- One-way valve on a vacuum pump's outlet: gas lifts it, and its own spring shuts it under oil.
- Datum: centre of the outlet hole, x toward the screws.
- Seat: flat, ground, 14 mm wide at its narrowest, with a 6 mm hole at x 0 and M3 threads at x 15 and 36.
- Stop, clamped on top by the same screws: 10 mm wide, flat from x 41 to x 11. From there it curves upward on a 31 mm radius through 14 degrees and runs on straight past the hole.
- Motion: up to two lifts a turn at 3,440 rpm, or 6,880 a minute. It should open at a small fraction of 1 bar.
- Shut, it holds 1 bar over the hole.
- Hot oil up to 90 °C, with traces of water.
- Two per pump, so 40,000 a year.

Thickness decides how this valve behaves. At 0.1 mm, rolled onto the stop's curve, the strip is stressed by 190,000 x 0.05 / 31 = about 306 MPa. Twice the thickness would double that, thousands of times a minute.

It also keeps the flap soft. The hole lies 11 mm from the clamped edge, where the strip takes 0.36 N per mm of lift, or 0.13 bar over the hole's 28 mm². A 0.2 mm strip would need eight times as much. Shut under 1 bar, it spans the hole with about 1.24 x 0.1 x 3² / 0.1² = 110 MPa.

The flap is 47 x 10 mm. It overlaps the hole by 2 mm at the sides and 3 mm at the tip. Two 3.4 mm holes keep it from turning on its seat. Stainless 301 spring strip stands the traces of water. The part is blanked along the grain in a compound die, with 3 mm corners.

CAD program (OpenSCAD, mm):

```openscad
// Exhaust flap. It lies on its seat at z = 0. The outlet hole's centre is at x = -12 here, so x is 12 less than in the brief.

$fn = 96;

FLAP_SCREWS = [3, 24];
FLAP_FROM = -18;
FLAP_TO = 29;
FLAP_W = 10;
FLAP_T = 0.1;

eps = 0.01;

module pad(x0, x1, y0, y1, z, height, radius = 0) {
    translate([x0, y0, z])
        linear_extrude(height)
            offset(r = radius)
                offset(delta = -radius)
                    square([x1 - x0, y1 - y0]);
}

module through(place, d) {
    translate([place[0], place[1], -eps])
        cylinder(h = FLAP_T + 2 * eps, d = d);
}

difference() {
    pad(FLAP_FROM, FLAP_TO, -FLAP_W / 2, FLAP_W / 2, 0, FLAP_T, 3);
    for (x = FLAP_SCREWS)
        through([x, 0], 3.4);
}
```
